Needed, 40,000 a year: the outer race of a ball bearing that runs along a 16 mm h6 shaft. From the shaft's axis and the bearing's mid-length, 2.5 mm balls run loaded in straight rows 23 mm long, 45° and 115° from the top on both sides, with up to 72 N each. They turn and come back 28° nearer the top, where they reach out to a radius of 11.8 mm. The race fits a 28 mm H7 bore, is 37 mm long and has an 80° opening at the bottom. Standard outside grooves are 1.6 mm wide, 27 mm in diameter and 26.5 mm over both. A plastic ball retainer 33.5 mm long lies inside, stopped at each end by a spring ring 0.8 mm thick and 24.8 mm across when free. A 3.5 mm dog enters the crown by 1 mm to locate the race, and a side screw squeezes it to take out play.

Ball contact calls for hardened bearing steel, 100Cr6. The sleeve is turned from tube, broached, drilled, hardened and ground while still a closed ring; the opening is cut last, because an open ring would spring under the wheel.

Four lands stand over the loaded rows, ground to 21.01 mm, which is the shaft plus two balls plus 0.01 mm of play. Each is 22.5 mm long, so it ends 0.25 mm before the turns, and a 4 mm ramp unloads the balls. Between the lands the bore is 24 mm, which clears the returning balls. One side of each land slopes gently toward the return row and roofs the turn; the steep other side keys the retainer.

The wall is 2 mm at the reliefs, thin enough for the side screw to close the ring a little. Inner grooves 0.9 mm wide and 24.6 mm in diameter grip the spring rings and leave the retainer 0.15 mm at each end. The crown has a 3.6 mm hole for the dog.

CAD program (build123d, mm):

```python
"""Sleeve. Hardened outer race: a land over every loaded row, with a ramp and a lead-in at each end.
The shaft's axis lies along Z, with the origin at mid-length; the top is +Y and the opening faces -Y."""

from build123d import *

SHAFT_D = 16
BUSH_D, BUSH_L, OPEN_ANGLE = 28, 37, 80  # bush seat LM16, H7
SLEEVE_D, SLEEVE_CHAMFER, DOG_HOLE = 27.99, 0.4, 3.6  # a slip fit, located by the lock screw's dog
GROOVE_SPAN, GROOVE_W, GROOVE_D = 26.5, 1.6, 27  # LM16 ring grooves
BALL_D = 2.5
BALL_PLAY = 0.01  # on the diameter, until the play screw takes it out
ROW_ANGLES = (45, 115)  # loaded rows, to each side of the top
LAND_EDGES, LAND_ROOTS = (-6, 10), (-26, 12)  # degrees from the loaded row, negative toward its return row
LAND_L, RAMP_L, RAMP_D, RELIEF_D = 22.5, 4, 22.2, 24  # the balls are unloaded before they turn
RETAINER_L = 33.5
RETAINER_PLAY = 0.15
RING_GROOVE_D, RING_GROOVE_W = 24.6, 0.9
LAND_D = SHAFT_D + 2 * BALL_D + BALL_PLAY
RAMP_Z = LAND_L / 2 + RAMP_L
LEAD_IN_Z = RAMP_Z + (RELIEF_D - RAMP_D) / 2
RING_Z = RETAINER_L / 2 + RETAINER_PLAY


def wedge(angle, toward=90):
    """A sector about the bush's axis that reaches well past the bush."""
    with BuildSketch() as sector:
        Polygon((0, 0), *[Vector(2 * BUSH_D, 0).rotate(Axis.Z, toward + a) for a in (-angle / 2, 0, angle / 2)], align=None)
    return sector.sketch


def land_section():
    """A land on +y, drawn on to the axis. Its long slope roofs the turns and leads the balls down; its steep side keys the retainer."""
    sides = [[Vector(0, d / 2).rotate(Axis.Z, -angle) for d, angle in ((LAND_D, edge), (RELIEF_D, root), (BUSH_D, root))]
             for edge, root in zip(LAND_EDGES, LAND_ROOTS)]
    with BuildSketch() as land:
        Polygon((0, 0), *sides[1], *reversed(sides[0]), align=None)
    return land.sketch


def relief_section(bore):
    """The sleeve's hollow as broached: reliefs for the return rows, between the four lands."""
    lands = [Rot(0, 0, -angle) * land_section() for angle in ROW_ANGLES]
    with BuildSketch() as section:
        Circle(RELIEF_D / 2)
        add(lands, mode=Mode.SUBTRACT)
        mirror(lands, about=Plane.YZ, mode=Mode.SUBTRACT)
        Circle(bore / 2)
    return section.sketch


with BuildPart() as sleeve:
    with BuildSketch(Plane.YZ) as wall:
        with Locations((-SLEEVE_D / 2, 0)):
            Rectangle((SLEEVE_D - RELIEF_D) / 2, BUSH_L, align=(Align.MIN, Align.CENTER))
        chamfer(wall.vertices(), SLEEVE_CHAMFER)
        ramp = [(-RELIEF_D / 2, LEAD_IN_Z), (-RAMP_D / 2, RAMP_Z), (-LAND_D / 2, LAND_L / 2)]
        Polygon(*[(r, -z) for r, z in ramp], *reversed(ramp), align=None)
        with Locations((-BUSH_D / 2, 0)), GridLocations(0, GROOVE_SPAN - GROOVE_W, 1, 2):
            Rectangle(BUSH_D - GROOVE_D, GROOVE_W, mode=Mode.SUBTRACT)
        with Locations((-RELIEF_D / 2, 0)), GridLocations(0, 2 * RING_Z + RING_GROOVE_W, 1, 2):
            Rectangle(RING_GROOVE_D - RELIEF_D, RING_GROOVE_W, mode=Mode.SUBTRACT)
    revolve()
    extrude(relief_section(SHAFT_D), LEAD_IN_Z, both=True, mode=Mode.SUBTRACT)
    with Locations(Plane.ZX.offset(BUSH_D / 2)):
        Hole(DOG_HOLE / 2, BUSH_D / 2)
    extrude(wedge(OPEN_ANGLE, toward=-90), BUSH_L, both=True, mode=Mode.SUBTRACT)

result = sleeve.part
```
